- A torch-cleaning station stands on a small shelf on the side of a headstock. This part props the shelf from below; two are used.
- Datum: the corner where the shelf's underside meets the wall.
- Shelf: 200 mm out from the wall, 200 mm wide, 10 mm thick. Wall: vertical, 12 mm steel, flat for at least 300 mm below the shelf.
- The props stand 70 mm either side of the shelf's centreline. Two M8 screws are driven from below on that line, 25 and 175 mm from the wall.
- Load: a 12 kg station centred about 100 mm from the wall. The shelf must not shake when a robot dips its torch.
- Spatter falls here.
- Twelve a year.

A triangular plate under each side of the shelf turns the overhang into a push on the wall. The weight gives only 12 × 9.81 × 0.1 = 12 N m, so stiffness and easy welding decide the shape, not strength.

It is laser cut from 12 mm S235, as thick as the wall it is welded to. It runs 170 mm out under the 200 mm shelf and 150 mm down the wall. Both tips end in a 12 mm square edge instead of a point, which would burn away in the weld.

With the plates centred 70 mm from the middle, 128 mm stays open between them for a driver on the M8 screws. There are no holes or bends.

The part in CadQuery (millimetres):

```python
"""Cleaner gusset, drawn upside down: from the datum corner at the origin, x runs out under the shelf and y down the wall."""

import cadquery as cq

PLATE = 12


def gusset(a, b, t):
    return (
        cq.Workplane("XY")
        .polyline([(0, 0), (a, 0), (a, 12), (12, b), (0, b)])
        .close()
        .extrude(t)
    )


rib = gusset(170, 150, PLATE)

result = rib
```
